- Four of these hold an air cylinder's end blocks against its barrel.
- Datum: the back of the rear plate. The rod screws into this plate, which is 9.5 mm thick and tapped 1/4-28 UNF, and ends flush with the datum.
- At the front, a 1/4-28 nut, 5.6 mm high, bears 212.7 mm from the datum.
- Between them the rod passes through 6.6 mm holes, and beside a barrel whose surface is 3.46 mm from the rod's axis.
- Tension: 8.7 kN from the nut. End stops try to part the joint with 13 kN, shared by four.
- Switch clamps grip one of the rods along its plain length.
- Indoors, with oil mist.
- 4,800 a year.

Rolling raises a thread above its blank, so I start with drawn 5.8 mm rod, the pitch diameter of 1/4-28. Both ends roll up to 6.35 mm without turning, and the shank clears the barrel by 0.56 mm.

The nut's 8.7 kN puts about 330 MPa in the shank and 370 MPa on the thread's 23.5 mm² stress area. Plain mild steel would yield; quenched and tempered 42CrMo4 has ample margin. It is blackened against rust.

The rear thread is 14 mm long, more than the plate's 9.5 mm. The front thread is 19 mm, so it starts well behind the nut. The rod is 224.2 mm long and stands 11.5 mm beyond the nut's seat. Both tips are chamfered by 0.5 mm.

CAD program (CadQuery, mm):

```python
"""Tie rod."""

import cadquery as cq

INCH = 25.4
STROKE = 4 * INCH
LEAD_IN = 0.5
TIE_THREAD = INCH / 4
HEAD_L = 1.5 * INCH
CAP_L = INCH
RETAINER_L = 3 / 8 * INCH
BUMPER_PROUD = INCH / 16
PISTON_L = INCH
BLOCK_GAP = STROKE + PISTON_L + 2 * BUMPER_PROUD
BODY_L = HEAD_L + BLOCK_GAP + CAP_L
TIE_D = 5.8  # drawn stock of the rolled threads' pitch diameter
TIE_PROUD = 11.5  # beyond the retainer
TIE_FRONT_THREAD, TIE_REAR_THREAD = 19, 14
CLEVIS_BASE = 3 / 8 * INCH
TIE_L = TIE_PROUD + RETAINER_L + BODY_L + CLEVIS_BASE

rear_thread = cq.Workplane("XY").circle(TIE_THREAD / 2).extrude(TIE_REAR_THREAD)
front_thread = (
    cq.Workplane("XY")
    .workplane(offset=TIE_L)
    .circle(TIE_THREAD / 2)
    .extrude(-TIE_FRONT_THREAD)
)

rod = (
    cq.Workplane("XY")
    .circle(TIE_D / 2)
    .extrude(TIE_L)
    .union(rear_thread)
    .union(front_thread)
    .faces("<Z or >Z")
    .edges()
    .chamfer(LEAD_IN)
)

result = rod
```
